This part closes the upper end of a small oil damper in a prosthetic knee and guides its rod. Depths are measured down from the cylinder's end face.

- Cylinder: bore 24 mm, with an M27 × 1 internal thread in the first 7.2 mm.
- A 3 mm oil port in the bore's wall, centred 15 mm down, must stay open.
- Rod: 8 mm. Around it go a bronze guide bush, Ø14 × 6, a rod seal 8 × 13 × 4 and a wiper 8 × 13 × 3.5.
- An O-ring, 21.5 × 1.5, seals against the bore.
- At full bend the rod's eye comes down to 3 mm above the end face.
- Design pressure 120 bar, or 4.8 kN outward on the ring round the rod.
- Seals must be replaceable.
- Dirt and sweat outside, oil inside; 200 a year.

Rod, bush and seal must share one axis with the bore, so the gland is turned from 7075 bar with spigot, thread, bush seat and seal seat in one chucking. Bare 7075 pits in sweat, so the turned gland is anodised all over, 15 µm thick and sealed, before bush and seals go in. The layer adds about 5 µm to each face, and the drawn sizes hold with it: the bush seat is turned 0.01 mm wider and the thread's pitch diameter 0.02 mm smaller.

Its length follows from the neighbours. It reaches 13.5 mm into the cylinder, just to the edge of the oil port. Outside, a 2 mm flange leaves 1 mm under the rod's eye. A spanner hexagon has no room there, so two 2.5 mm holes take a pin spanner.

The seal goes in from below without being folded, and the bush pressed in after it keeps it there. To change the seal, the bush is drawn out with an internal puller and a new one is pressed in. The wiper sits in its own seat at the top.

The O-ring groove is Ø21.6, which squeezes the 1.5 mm cord to 1.2 mm. About 4.7 mm of full thread carry the thrust: 4.8 kN / (π × 26 × 4.7 × 0.5) = 25 MPa.

CAD program (CadQuery, mm):

```python
"""Gland. z = 0 is its inner end, 13.5 mm down in the cylinder, and z rises outward. BODY_TOP (the cylinder's end face) and GLAND_Z are heights above the damper's lower pivot. All sizes hold after anodising."""

import math
import cadquery as cq

SIDES = (1, -1)  # toward +x and toward -x
POINT = math.tan(math.radians(20))
PLAY = 0.03
PISTON_D = 24
BODY_TOP = 96
GLAND_Z, GLAND_FLANGE_D, GLAND_TALL = 82.5, 31, 15.5
GLAND_END = BODY_TOP - GLAND_Z
THREAD_D, THREAD_Z0, THREAD_Z1 = 27, 6.5, GLAND_END - 1.6
GLAND_RELIEF, GLAND_GROOVE = (25.4, THREAD_Z1, GLAND_END), (21.6, 1.3, 3.4)  # d, z0, z1
BUSH_D = 14
BUSH_TALL = 6
SEAL_D = 13
SEAL_END = 10.3
WIPER_Z = 12
GLAND_OUT = [(PISTON_D / 2 - 0.4, 0), (PISTON_D / 2 - PLAY, 0.4), (PISTON_D / 2 - PLAY, THREAD_Z0), (THREAD_D / 2 - 0.7, THREAD_Z0), (THREAD_D / 2, THREAD_Z0 + 0.7),
             (THREAD_D / 2, GLAND_END), (GLAND_FLANGE_D / 2, GLAND_END), (GLAND_FLANGE_D / 2, GLAND_TALL - 0.5), (GLAND_FLANGE_D / 2 - 0.5, GLAND_TALL)]
GLAND_IN = [(BUSH_D / 2 + 0.4, 0), (BUSH_D / 2, 0.4), (BUSH_D / 2, BUSH_TALL), (SEAL_D / 2, BUSH_TALL), (SEAL_D / 2, SEAL_END), (4.25, SEAL_END), (4.25, WIPER_Z), (SEAL_D / 2, WIPER_Z), (SEAL_D / 2, GLAND_TALL - 0.4), (SEAL_D / 2 + 0.4, GLAND_TALL)]
GLAND_HOLES = [(s * 9.5, 0, GLAND_TALL) for s in SIDES]  # for a pin spanner
HOLE_D, HOLE_DEPTH = 2.5, 2.5

piece = cq.Workplane("XZ").polyline(GLAND_OUT + GLAND_IN[::-1]).close().revolve(360, (0, 0), (0, 1))

for d, z0, z1 in (GLAND_GROOVE, GLAND_RELIEF):
    piece = piece.cut(cq.Workplane("XY", origin=(0, 0, z0)).circle(d).circle(d / 2).extrude(z1 - z0))

drill = (
    cq.Workplane("XZ")
    .polyline([(0, 0), (HOLE_D / 2, 0), (HOLE_D / 2, -HOLE_DEPTH), (0, -HOLE_DEPTH - HOLE_D / 2 * POINT)])
    .close()
    .revolve(360, (0, 0), (0, 1))
)
for at in GLAND_HOLES:
    piece = piece.cut(drill.translate(at))

result = piece
```
